An electronics case hangs under a robot's deck, and this member ties its corner posts together at the foot, front and rear; the posts are 20 mm square with facing sides 425 mm apart, and each has a 5.5 mm hole on its centre line, 10 mm above the foot, with 13.9 mm from the screw head's seat to the facing side. The same member also has to serve upright as a cable post, between the deck's underside and a tie plate 425 mm below, each with one 5.5 mm hole on its axis, and must take M4 fittings at any height. The case weighs 20 kg and may be set down on its foot, outdoors in dry weather, and 180 members are needed a year.

Both jobs ask for the same 425 mm between faces, so one piece can do both and the saw needs a single stop. I use 20 x 20 slotted profile in 6063-T6, sawn square and anodised. Its four 6 mm slots take M4 nuts anywhere, so brackets, wiring duct and terminal strip need no drilled holes.

The profile's 4.2 mm core is right for tapping M5, and I tap it 14 deep at both ends. An M5 x 25 screw leaves 25 - 13.9 = 11.1 mm in the thread, over twice its diameter. The screw then pulls the sawn end flat against the post, and that face keeps the frame square. A welded frame would need a fixture, and it couldn't be opened to change a post.

The model, in OpenSCAD:

```openscad
// Case cross rail.

$fn = 96;

FRAME = 20;  // slotted profile: 20 x 20 slot 6
CASE_X = [-255, 190];

mouth = 6.2;
lip = 1.8;
width = 11;
wall = 3.3;
depth = 6.1;
floor_width = 5.4;
core = 4.2;
thread = 5;
corner = 1.5;

length = CASE_X[1] - CASE_X[0] - FRAME;
tapped_depth = 2 * thread + 4;
eps = 0.01;

module slot() {
    half = FRAME / 2;
    side = [
        [mouth / 2, half + eps],
        [mouth / 2, half - lip],
        [width / 2, half - lip],
        [width / 2, half - wall],
        [floor_width / 2, half - depth]
    ];
    polygon(concat(side, [for (i = [len(side) - 1 : -1 : 0]) [-side[i][0], side[i][1]]]));
}

module profile_sketch() {
    difference() {
        offset(r = corner) square(FRAME - 2 * corner, center = true);
        circle(d = core);
        for (a = [0 : 90 : 270]) rotate(a) slot();
    }
}

// A length of slotted profile along z, with its core tapped at both ends.
module profile(length) {
    difference() {
        linear_extrude(length) profile_sketch();
        translate([0, 0, -eps])
            cylinder(d = thread, h = tapped_depth + eps);
        translate([0, 0, length - tapped_depth])
            cylinder(d = thread, h = tapped_depth + eps);
    }
}

profile(length);
```
